Job: lead a hydraulic motor's case oil out through the wall of a steel box. The block is welded to the outside of a 15 mm side plate. The excavator's hose arrives parallel to that plate. Inside the box, a hose adapter screws into the block through a 36 mm hole in the plate.

Datum: the face where the outer hose arrives, and the plate's surface. The hole's centre is 37 mm behind that face; the outer port's axis is 33 mm above the plate. Both ports are G3/8 to ISO 228, for adapters with 14 mm studs. The next block's side is 39 mm from this one's centre line.

The oil is nearly unpressurised, but design for 200 bar in case the lines are swapped. Rubble strikes the block. Each tool has two, one as a spare port: 400 a year.

Two ports at right angles make this an elbow, and two drillings that meet are the simplest way to get it. I mill the block from S355 bar, because it has to be welded to the side plate.

It is 50 mm wide, 65 long and 52 high. The width leaves 7 mm of steel on each side of the plate's 36 mm hole, so the block covers the hole and its weld stands clear of the adapter. It also leaves 14 mm to the next block.

Both threads are 17 mm deep, which takes the 14 mm studs. The outer drilling runs 43 mm deep, just past the inner port's axis, and the inner one 33 mm, up to the outer port's axis, so they open fully into each other. Nearly 10 mm of steel stays round the threads at the thinnest place, by the chamfers, far more than 200 bar needs but useful against blows. The four upright corners are chamfered by 7 mm.

The part in CadQuery (millimetres):

```python
"""Drain block."""

from math import radians, tan
import cadquery as cq

G38, G12, G34 = 16.66, 20.96, 26.44  # pipe threads G3/8, G1/2 and G3/4 to ISO 228
TAP_DRILL = {6: 5, 8: 6.8, 10: 8.5, 12: 10.2, 14: 12, 16: 14, G38: 15.25, G12: 19, G34: 24.5}
DRILL_POINT = 140
PORT_THREAD = 17  # depth of the thread in an oil port
BLOCK_L = 65
BLOCK_INNER = 37
BLOCK_PORT = 33
BLOCK_CHAMFER = 7
BLOCK_SIZE = {G38: (50, 52), G34: (56, 57), G12: (56, 57)}


def point_of(d):
    return d / 2 / tan(radians(DRILL_POINT / 2))


def tapped(d, thread, depth):
    """The room of a blind tapped hole, from z = 0 down."""
    core = TAP_DRILL[d]
    return (
        cq.Workplane("XZ")
        .polyline([
            (0, 0),
            (d / 2, 0),
            (d / 2, -thread),
            (core / 2, -thread),
            (core / 2, -depth),
            (0, -depth - point_of(core)),
        ])
        .close()
        .revolve(360, (0, 0, 0), (0, 1, 0))
        .val()
    )


def facing(origin, way):
    return cq.Location(cq.Plane(origin=origin, normal=way))


def block_blank(thread):
    width, height = BLOCK_SIZE[thread]
    return (
        cq.Workplane("XY")
        .box(width, BLOCK_L, height, centered=(True, False, False))
        .edges("|Z")
        .chamfer(BLOCK_CHAMFER)
    )


thread = G38

result = (
    block_blank(thread)
    .cut(tapped(thread, PORT_THREAD, BLOCK_INNER + 6).moved(facing((0, 0, BLOCK_PORT), (0, -1, 0))))
    .cut(tapped(thread, PORT_THREAD, BLOCK_PORT).moved(facing((0, BLOCK_INNER, 0), (0, 0, -1))))
)
```
